Design the innermost of three parallel layers in a 250 A choke coil. Sizes are from the coil's centre, seen from the front.

- 13 turns pass each side of the core leg. This layer carries about 119 A, and 178 A in continuous overload.
- Supports touch it at 42.8 mm left and right, over 62 mm front to back, and at 44.5 mm front and rear, on the centre line only.
- The wrapped leg is 63 mm wide and 67 mm deep, centred 3 mm forward.
- At the sides the next layer starts at 47.9 mm, over 0.4 mm of tape. At front and rear it stands about 15 mm off.
- Ends run forward to 141 mm, upper left and lower right. Terminals are brazed on their top faces, 60.5 mm above and 52 mm below centre.
- Each end needs 1 mm for tape where it passes the front turns.
- 3,600 a year.

The sides leave 5.1 mm for wire and tape, so the wire is enamelled copper, 8 x 4.5 mm: about 35 mm², or 3.4 A/mm² at 119 A. It is wound on a mandrel, with both ends left long as leads.

Thirteen turns at 8.5 mm plus 1 mm for the lead tape make the sides and rear 111.5 mm high. Both ends leave at the front, so only 12 turns cross there, 102 mm high. The turns lie level at front and rear and step down 4.75 mm in the middle 24 mm of each side.

The sides run straight for 62 mm. Then the wire leans in by 35° and turns across the end on a 13 mm centre-line radius, well above its own thickness. The ends bow outward by 7° either side of the middle: a convex outline lets winding tension hold the wire against the mandrel.

CAD program (build123d, mm):

```python
"""Inner winding."""

from math import radians, tan
from build123d import *

STRIP = 61
STACK = 62
STRAP_T = 1.5
STRAP_FACE = STACK / 2 + STRAP_T
LEG_WRAP_T = 1
WRAP_X = STRIP / 2 + LEG_WRAP_T
WRAP_Y = STRAP_FACE + LEG_WRAP_T
STICK_DEPTH = 8
WEDGE_T = 3  # of a folding pair, which takes up 0.35 more or less
DEEP_STICK_DEPTH = STICK_DEPTH + WEDGE_T
TURNS = 13  # through each window; one fewer crosses the front
TURN = 8.5  # room for one enamelled turn
LAYER = 4.7  # the turns of a layer are drawn as one solid
WIRE_EDGE = 1.2
DUCT = 15.5
SIDE = 31  # half the length over which the layers lie close
KNEE_R = 12  # where the inner layer leaves the window; each next one bends more gently
LAYER_ENDS = ((35, 13), (22, 17), (17, 18))  # each layer's lean in degrees, and its corner radius
BOW = 7  # of the ends, in degrees, either side of the crown
CROWN = 14
CROWN_R = 80
COIL_Y = (DEEP_STICK_DEPTH + WEDGE_T - STICK_DEPTH) / 2
TAPE_T = 0.4
BINDING_T = 0.3
BINDING_WIDTH = 19
BORE_X = WRAP_X + DEEP_STICK_DEPTH + BINDING_T
BORE_Y = WRAP_Y + STICK_DEPTH + COIL_Y
LEAD_END = 141  # ahead of the coil's middle
LEAD_LIFT = 1  # room for the sleeve over the front of the coil
FRONT_HEIGHT = (TURNS - 1) * TURN
SIDE_HEIGHT = TURNS * TURN + LEAD_LIFT
CLIMB = (SIDE_HEIGHT - FRONT_HEIGHT) / 2  # the turns lie level and step down half a turn in each window
CLIMB_Y = SIDE - BINDING_WIDTH
LEAD_Z = FRONT_HEIGHT / 2 + LEAD_LIFT + TURN / 2


def layer_end(n, wider=0):
    """Centre line round the rear half of layer n (0 is innermost): out of the window, in over the duct former, across."""
    x = BORE_X + LAYER / 2 + n * (LAYER + TAPE_T) + wider
    y = BORE_Y + LAYER / 2 + n * (LAYER + DUCT)
    lean, corner = LAYER_ENDS[n]
    knee_r = KNEE_R * (n + 1)
    knee = Vector(x, SIDE + knee_r * tan(radians(lean / 2)))
    crown = Vector(CROWN + wider, y)
    nose = Axis(knee, Vector(0, 1).rotate(Axis.Z, lean)).intersect(Axis(crown, Vector(1, 0).rotate(Axis.Z, -BOW)))
    half, radii = [Vector(x, CLIMB_Y), knee, nose, crown], [knee_r, corner, CROWN_R]
    with BuildLine() as line:
        FilletPolyline(*half, *[(-p.X, p.Y) for p in reversed(half)], radius=radii + radii[::-1])
    return line.wire()


n = 0

rear = layer_end(n)
x = rear.bounding_box().max.X
with BuildPart() as layer:
    for end, y, height in ((rear, CLIMB_Y, SIDE_HEIGHT), (rear.rotate(Axis.Z, 180), -CLIMB_Y, FRONT_HEIGHT)):
        with BuildSketch(Plane.XZ.offset(-y)):
            with Locations((end.start_point().X, 0)):
                RectangleRounded(LAYER, height, WIRE_EDGE)
        sweep(path=end)
    for side in (-1, 1):
        with BuildSketch(Plane.XZ.offset(CLIMB_Y)) as window:
            with Locations((side * x, -side * CLIMB)):
                RectangleRounded(LAYER, SIDE_HEIGHT, WIRE_EDGE)
        slope = Vector(0, 2 * CLIMB_Y, side * CLIMB)
        extrude(amount=BINDING_WIDTH)
        extrude(window.sketch, amount=slope.length, dir=slope.normalized())
        with BuildSketch(Plane.XZ.offset(SIDE)):
            with Locations((side * x, -side * LEAD_Z)):
                RectangleRounded(LAYER, TURN, WIRE_EDGE)
        extrude(amount=LEAD_END - SIDE)

result = layer.part
```
